A plastic hood has to be held down at its front edge, where it meets a steel front panel.
- Panel: leans back 30° from upright. Two M3 studs stand on its rear face at x = ±30, 12.5 mm below its top edge.
- Hood: 3 mm thick. Its roof starts at the panel's top edge and falls 20° to the rear, so roof and panel enclose 100°. One M4 screw comes through the roof from outside, on the midline, 12 mm behind the edge.
- Once the hood is on, nobody can reach the inside.
- A hand may press on the roof's edge with 30 N.
- The hood comes off for service, so the screw is used again and again.

Two faces at 100° ask for an angle. This one is 1.5 mm DC01 steel, laser cut, bent once by 80° and zinc plated.

The arm behind the panel is about 14 mm long and has two 3.4 mm holes for the studs. The arm under the roof is 22 mm long. It lies 3 mm below the roof's outer face, so the hood rests on it and the screw doesn't pull the plastic down into a hollow.

As the inside is closed, the M4 nut must stay put. A clinch nut is pressed into the roof arm, and its steel thread stands repeated use.

The bracket is 130 mm wide. A 30 N press at the roof arm's end, 22 mm from the bend, gives 660 / (130 x 1.5² / 6) = 14 MPa, so the sheet is chosen for the nut's grip, not for strength.

CAD program (CadQuery, mm):

```python
"""Hood bracket, drawn where it sits in the product.

y runs rearward from the face of the front panel's upright part, below its bend (the knee), and z up from the underside of the base.
The panel's top edge, from which the brief measures, is at y = 54.8, z = 286.9 on the panel's rear face.
"""

from math import cos, radians, sin, tan
import cadquery as cq

SHEET = 1.5
PLATE = 2
CLEAR = {3: 3.4, 4: 4.5}  # clearance holes
CLINCH = {3: 4.2, 4: 5.4}  # holes for self-clinching nuts and standoffs
HOOD_T = 3
ROOF_FALL = 20
TOP_SCREW_Y = 66
FILTER_Y = 165
KNEE_Z, KNEE_R, TILT, HEAD = 188, 30, 30, 98  # the head leans back above the knee
BRACKET_W, BRACKET_STUD_X, BRACKET_STUD_UP = 130, 30, 85.5


def slope(angle):
    return tan(radians(angle))


SIDES = (-1, 1)
FACE = cq.Plane(
    (0, KNEE_R * (1 - cos(radians(TILT))), KNEE_Z + KNEE_R * sin(radians(TILT))),
    (1, 0, 0),
    (0, -1, slope(TILT)),
)
CREST = FACE.toWorldCoords((0, HEAD, -PLATE))
ROOF = cq.Plane(
    (0, FILTER_Y, CREST.z - (FILTER_Y - CREST.y) * slope(ROOF_FALL)),
    (1, 0, 0),
    (0, slope(ROOF_FALL), 1),
)
TOP_SCREW = (0, (TOP_SCREW_Y - FILTER_Y) / cos(radians(ROOF_FALL)))
BRACKET_STUDS = [(s * BRACKET_STUD_X, BRACKET_STUD_UP) for s in SIDES]


def holes(plane, places, d, reach=8):
    return cq.Workplane(plane).pushPoints(places).circle(d / 2).extrude(reach, both=True)


corner = CREST - FACE.yDir * (HOOD_T / cos(radians(TILT - ROOF_FALL)))
back = corner + ROOF.yDir * 22
foot = FACE.toWorldCoords((0, BRACKET_STUD_UP - 5, -PLATE))
inside = corner - (ROOF.zDir + FACE.zDir) * (SHEET / (1 + ROOF.zDir.dot(FACE.zDir)))
path = [back, corner, foot, foot - FACE.zDir * SHEET, inside, back - ROOF.zDir * SHEET]

bracket = (
    cq.Workplane("YZ")
    .polyline([(p.y, p.z) for p in path])
    .close()
    .extrude(BRACKET_W / 2, both=True)
    .edges(cq.selectors.NearestToPointSelector(corner.toTuple()))
    .fillet(2 * SHEET)
    .edges(cq.selectors.NearestToPointSelector(inside.toTuple()))
    .fillet(SHEET)
    .cut(holes(FACE, BRACKET_STUDS, CLEAR[3], 4))
    .cut(holes(ROOF, [TOP_SCREW], CLINCH[4], 5))
)

result = bracket
```
